A robot's cable bundle leaves its turning column in a free loop, and this bracket holds the start of the loop 80 mm out beyond the edge of the column's foot. It lies straight down the foot's conical slope, which has two M6 threads, 32 and 52 mm in from that edge, and carries at its outer end a cable clamp with an M8 stud 12 mm long and a nut. The bundle tugs with about 50 N in any direction as the arm moves, and 600 brackets are needed a year.

Everything lies in one plane, so a flat strip will do: 4 mm S235, cut by laser, 36 mm wide and 154 mm long, with no bend to set. It is short enough to be tumbled, which takes the burrs off edges that cables may rub on, and then powder-coated.

The worst tug lifts it off the slope, when it bends about the nearer screw, 112 mm from the clamp. That makes 50 N × 112 mm = 5.6 N m. Beside the screw's hole 29.4 mm of width is left, and 29.4 × 4² / 6 = 78 mm³ sees 71 MPa, well within mild steel.

Two 6.6 mm holes in line take the M6 screws and stop the strip from swinging round. The 9 mm hole for the clamp is 12 mm from the end. At 4 mm thick the strip leaves 8 mm of the stud for the nut.

The model, in CadQuery:

```python
"""Harness strap."""

import cadquery as cq

CLEAR = {3: 3.4, 4: 4.5, 5: 5.5, 6: 6.6, 8: 9, 10: 11, 12: 13.5, 16: 17.5, 24: 26}  # ISO 273 medium
STRAP = (154, 36, 4)
STRAP_CLAMP_AT = 80
STRAP_TAPS = [(-52, 0), (-32, 0)]

long, wide, t = STRAP
end = STRAP_CLAMP_AT + 12

result = (
    cq.Workplane("XY")
    .box(long, wide, t, centered=(True, True, False))
    .translate((end - long / 2, 0, 0))
    .edges("|Z")
    .fillet(6)
    .faces(">Z")
    .workplane(origin=(0, 0, 0))
    .pushPoints(STRAP_TAPS)
    .hole(CLEAR[6])
    .pushPoints([(STRAP_CLAMP_AT, 0)])
    .hole(CLEAR[8])
)
```
